The tent-like roof of a child's carousel lamp; 100,000 a year.
- Datum: top of the lampshade's flange, and its axis.
- Shade: outside radius 42.1 mm; four 2.5 mm holes at radius 38.3 mm, for 2.2 mm screws from below.
- Hem: a separate gold band with eight swags. Its ledge, which meets the roof's lower edge, is 19.1 mm below datum in the middle of each swag and 12.6 mm below between them. Its inner face has a radius of 55.8 mm.
- Top ornament: its foot has a hollow of 5.0 mm radius, with a 4.6 mm screw boss in the middle and a 1.2 mm cross rib, both flush with the foot. It takes a 2.2 x 8 mm screw from inside the roof and must not turn.
- The roof should cover figures that reach radius 54 mm.
- Loads at the ornament: 100 N down, 70 N up.
- The mould should open straight.

A single ABS shell, about 2 mm thick, spreads from the ornament to 55.6 mm radius, which covers the figures and fits inside the hem. Its onion shape widens all the way down, so a straight-pull mould releases it.

Eight shallow facets, up to 1.6 mm deep, line up with the eight swags. The lower edge is cut in matching arcs and sits on the hem's ledge.

Four bosses reach down to the shade's flange. Shared equally, the 100 N push puts 25 N on each, or 25/11.7 = 2.1 MPa where its end bears round the 2.5 mm hole. Ribs 1.2 mm thick tie them to the outer wall and stay thinner than it, to limit sink marks.

On top, a ring-shaped spigot 2 mm high fits the ornament's hollow with about 0.2 mm of play. A slot across it takes the cross rib, so one screw is enough. The mould's sprue stands on this spigot, where the ornament hides its mark.

The model, in FreeCAD:

```python
"""Canopy. Z starts 143 mm below the datum, the top of the shade's flange."""

from math import cos, radians, sin, tan
import FreeCAD as App
import Part
from FreeCAD import Vector

WALL = 2
DRAFT = 1
PLAY = 0.25
SCALLOPS = 8
PILOT_D = 1.8
CLEAR_D = 2.5
BOSS_D = 4.6
SHADE_TOP = 143
SHADE_SCREWS = 4
SHADE_SCREW_R = 38.3
CANOPY = [(55.6, 122, 0), (55.5, 128, 0), (55.2, 134, 0.2), (53.6, 140, 0.7), (50.4, 145.5, 1.1), (45.4, 150.3, 1.4), (39.1, 154.6, 1.6),
          (32, 158.4, 1.5), (25, 161.8, 1.1), (18.2, 165.1, 0.6), (12.8, 168.2, 0.2), (9.8, 170.8, 0), (8.8, 172.5, 0)]
CANOPY_TOP, CANOPY_TURN = CANOPY[-1][1], -51.5
HEM_LOW = (128.9, 122.4)
HEM_LEDGE_T = 1.5
HEM_SEAT = [z + HEM_LEDGE_T for z in HEM_LOW]
COLLAR_R = 9
FINIAL_TURN = -50
FINIAL_CORE_R = 5
SPIGOT_H = 2
FINIAL_KEY = 1.2

ORIGIN = Vector(0, 0, 0)
Z_AXIS = Vector(0, 0, 1)


def slope(height, angle=DRAFT):
    return height * tan(radians(angle))


def polar(r, angle):
    return r * cos(radians(angle)), r * sin(radians(angle))


def repeated(part, count):
    """Copies of a part, spaced evenly about Z."""
    copies = [part.rotated(ORIGIN, Z_AXIS, k * 360 / count) for k in range(count)]
    return copies[0].multiFuse(copies[1:])


def ring(inner, outer, root, tip, draft=DRAFT):
    """A round wall that has its radii at the tip and thickens toward its root."""
    more = slope(abs(tip - root), draft)
    points = [(max(inner - more, 0), root), (outer + more, root), (outer, tip), (inner, tip)]
    profile = Part.makePolygon([Vector(r, 0, z) for r, z in points + points[:1]])
    return Part.Face(profile).revolve(ORIGIN, Z_AXIS, 360)


def post(d, root, tip, draft=0.6):
    """A drafted boss or core pin that has its diameter at the tip."""
    return ring(0, d / 2, root, tip, draft=draft)


def pilot(mouth, floor, d=PILOT_D):
    """The tapered hole for a thread-forming screw, which has its diameter where the thread grips."""
    return post(d - 2 * slope(abs(mouth - floor) - 2.5, 0.6), mouth, floor)


def rib(length, width, root, tip):
    """A drafted rib that has its size at the tip."""
    more = 2 * slope(abs(tip - root), 0.6)
    sections = []
    for x, y, z in ((length + more, width + more, root), (length, width, tip)):
        x, y = x / 2, y / 2
        corners = [(-x, -y), (x, -y), (x, y), (-x, y), (-x, -y)]
        sections.append(Part.makePolygon([Vector(a, b, z) for a, b in corners]))
    return Part.makeLoft(sections, True)


def scalloped(cusp, middle, to, inner=44, outer=64):
    """A ring between a flat face and a scalloped one, with the middle of a scallop on X."""
    half = 180 / SCALLOPS
    sections = []
    for r in (inner, outer):
        w = slope(r, half)
        start, end = Vector(r, -w, cusp), Vector(r, w, cusp)
        arc = Part.Arc(start, Vector(r, 0, middle), end).toShape()
        sides = Part.makePolygon([end, Vector(r, w, to), Vector(r, -w, to), start])
        sections.append(Part.Wire([arc, sides]))
    sector = Part.makeLoft(sections, True, True)
    return repeated(sector, SCALLOPS)


def dome(points, inset):
    """What lies between Z and a smooth profile that is moved toward Z by inset."""
    spline = Part.BSplineCurve()
    spline.interpolate([Vector(r, 0, z) for r, z in points])
    curve = spline.toShape()
    params = [curve.getParameterByLength(curve.Length * k / 16) for k in range(17)]
    tangents = [curve.tangentAt(u) for u in params]
    moved = [curve.valueAt(u) + t.cross(Vector(0, inset, 0)) for u, t in zip(params, tangents)]

    inner = Part.BSplineCurve()
    inner.interpolate(Points=moved, InitialTangent=tangents[0], FinalTangent=tangents[-1])
    sides = Part.makePolygon([moved[-1], Vector(0, 0, moved[-1].z), Vector(0, 0, moved[0].z), moved[0]])
    return Part.Face(Part.Wire([inner.toShape(), sides])).revolve(ORIGIN, Z_AXIS, 360)


def canopy_room(inset):
    """What lies under the canopy's facets, less a wall."""
    above = Part.makeCylinder(20, 10, Vector(0, 0, CANOPY_TOP - inset))
    room = dome([(r - flat / 2, z) for r, z, flat in CANOPY], inset)
    # the seam runs midway between two screws
    return room.rotated(ORIGIN, Z_AXIS, 180 / SHADE_SCREWS).cut(above)


def make_canopy():
    half = 180 / SCALLOPS

    # bosses for the shade's screws, with ribs that stand on its wall
    fitting = (
        post(BOSS_D, SHADE_TOP + 13, SHADE_TOP)
        .fuse(rib(14, 1.2, SHADE_TOP + 13, SHADE_TOP).translated(Vector(7, 0, 0)))
        .cut(pilot(SHADE_TOP, SHADE_TOP + 13))
        .translated(Vector(SHADE_SCREW_R, 0, 0))
    )
    fittings = repeated(fitting, SHADE_SCREWS)

    sections = []
    for r, z, flat in CANOPY:
        arcs = []
        for a in range(0, 360, 360 // SCALLOPS):
            ends_and_middle = (polar(r, a - half), polar(r - flat, a), polar(r, a + half))
            arcs.append(Part.Arc(*[Vector(x, y, z) for x, y in ends_and_middle]).toShape())
        sections.append(Part.Wire(arcs))
    canopy = Part.makeLoft(sections, True, False, False, 8)

    # a slotted spigot that keys the finial
    slot = rib(2 * COLLAR_R, FINIAL_KEY + PLAY, CANOPY_TOP + SPIGOT_H, CANOPY_TOP)
    spigot = ring(BOSS_D / 2 + PLAY, FINIAL_CORE_R - PLAY, CANOPY_TOP, CANOPY_TOP + SPIGOT_H).cut(
        slot.rotated(ORIGIN, Z_AXIS, FINIAL_TURN - CANOPY_TURN)
    )

    return (
        canopy.fuse(spigot)
        .cut(canopy_room(WALL).cut(fittings))
        .cut(scalloped(*HEM_SEAT, HEM_LOW[1] - 5))
        .cut(post(CLEAR_D, CANOPY_TOP - WALL, CANOPY_TOP + WALL, 0))
        .removeSplitter()
    )


result = make_canopy()
Part.show(result)
```
